A crossed roller bearing carries the azimuth axis of a test turntable. Its outer race must be held down in its cast-iron seat; that is this part's job.

Take the bearing's upper face as z = 0. The race is 330 mm outside, and its metal face runs inward to 306. The seat's top lies at z = −0.3 and reaches out to 420. M10 screw heads, 16 across, stand on it on a 400 circle. Inside, a 272 mm shoulder turns with the axis. Above, a fixed ledge covers everything outside 350 diameter from z = +20.

Weight goes down into the seat. The design case is a blow on the azimuth stop that tips the bearing with 0.92 kN m. The place is dry and closed. Twelve a year.

The ring must press on the race and not on the seat. The 0.3 mm step sees to the first, but not to the second. The screws pull 11 mm outside the race and tip the ring; with a section of 32 × 9.5³ / 12 = 2286 mm⁴, its rim comes down on the seat at 2π × 210 000 × 2286 × (0.3 / 23) / (12 × 11 × 172) = 1.7 kN per screw, and an M8 at 25 N m pulls about 16. From there on the race takes 12/23 of the pull, so it is still held with 1.7 + 14.3 × 12 / 23 = 9.2 kN per screw, and the touch does no harm. A bore of 312 covers 9 mm of the race all round and stays 20 clear of the turning shoulder. The outside, 376, leaves 4 mm to the M10 heads.

Twelve M8 screws on a 352 circle hold it. The tipping moment lifts the race with at most 4 × 920 / (12 × 0.33) = 929 N per screw, far below the 9.2 kN that hold it. Levered over the rim, that asks up to 929 × 23 / 12 = 1781 N of the most loaded one, which is little for an M8.

Height is the tight direction. At 9.5 thick, with 8 mm screw heads on top, it reaches z = 17.5 and clears the ledge by 2.5. C45 plate of 10 mm is cut to a ring, ground flat on both faces so that it doesn't distort the race, and drilled.

CAD program (build123d, mm):

```python
"""Clamp ring."""

import math
from collections import namedtuple
from build123d import *

SEAT_LIP_D = 312
CLAMP_D = 376
CLAMP_T = 9.5
CLAMP_PCD = 352
Metric = namedtuple("Metric", "pitch core clear counterbore head key")
METRIC = {3: Metric(0.5, 2.5, 3.4, 6.5, 5.5, 2.5), 4: Metric(0.7, 3.3, 4.5, 8, 7, 3), 5: Metric(0.8, 4.2, 5.5, 10, 8.5, 4),
          6: Metric(1, 5, 6.6, 11, 10, 5), 8: Metric(1.25, 6.8, 9, 15, 13, 6), 10: Metric(1.5, 8.5, 11, 18, 16, 8),
          12: Metric(1.75, 10.2, 13.5, 20, 18, 10), 16: Metric(2, 14, 17.5, 26, 24, 14)}
SUNK_HEAD = 2.24                 # ISO 10642 head, in diameters
DOWN = (0, 0, -1)
Holes = namedtuple("Holes", "spots way d depth through tap pitch thread bore bore_depth sink reamed flat", defaults=(0,) * 9)


def drilled(d, spots, depth, way=DOWN, **more):
    return Holes(spots, way, d, depth, **{"through": True, **more})


def clearance(m, spots, depth, way=DOWN, counterbore=0, sunk=False):
    return drilled(METRIC[m].clear, spots, depth, way, bore=METRIC[m].counterbore if counterbore else 0, bore_depth=counterbore,
                   sink=SUNK_HEAD * m if sunk else 0)


def polar(radius, angle, z=0):
    return radius * math.cos(math.radians(angle)), radius * math.sin(math.radians(angle)), z


def at_angles(angles, diameter, z=0):
    return [polar(diameter / 2, a, z) for a in angles]


def bolt_circle(count, diameter, z=0, start=0):
    return at_angles([start + 360 * k / count for k in range(count)], diameter, z)


def raised(spots, z):
    return [(x, y, z) for x, y, *_ in spots]


def drill(patterns):
    """Sinks patterns of holes into the part that is being built; threads stand at their major diameter."""
    for h in patterns:
        depth = h.depth + 0.5 * h.through
        with Locations(*[Plane(spot, z_dir=-Vector(h.way)) for spot in h.spots]):
            if h.tap and h.through:
                Hole(h.tap / 2, depth)
            elif h.tap:
                CounterBoreHole(h.d / 2, h.tap / 2, h.thread, depth)
                if h.sink:
                    CounterSinkHole(h.tap / 2, h.sink / 2, h.thread, 90)
            elif h.bore:
                CounterBoreHole(h.d / 2, h.bore / 2, h.bore_depth, depth)
                if h.sink:
                    CounterSinkHole(h.bore / 2, h.sink / 2, h.bore_depth, 90)
            elif h.sink:
                CounterSinkHole(h.d / 2, h.sink / 2, depth, 90)
            else:
                Hole(h.d / 2, depth)


CLAMP_SPOTS = bolt_circle(12, CLAMP_PCD)
CLAMP_HOLES = [clearance(8, raised(CLAMP_SPOTS, CLAMP_T), CLAMP_T)]
bore = SEAT_LIP_D
outside = CLAMP_D
thickness = CLAMP_T
holes = CLAMP_HOLES

with BuildPart() as part:
    with BuildSketch():
        Circle(outside / 2)
        if bore:
            Circle(bore / 2, mode=Mode.SUBTRACT)
    extrude(amount=thickness)
    drill(holes)

result = part.part
```
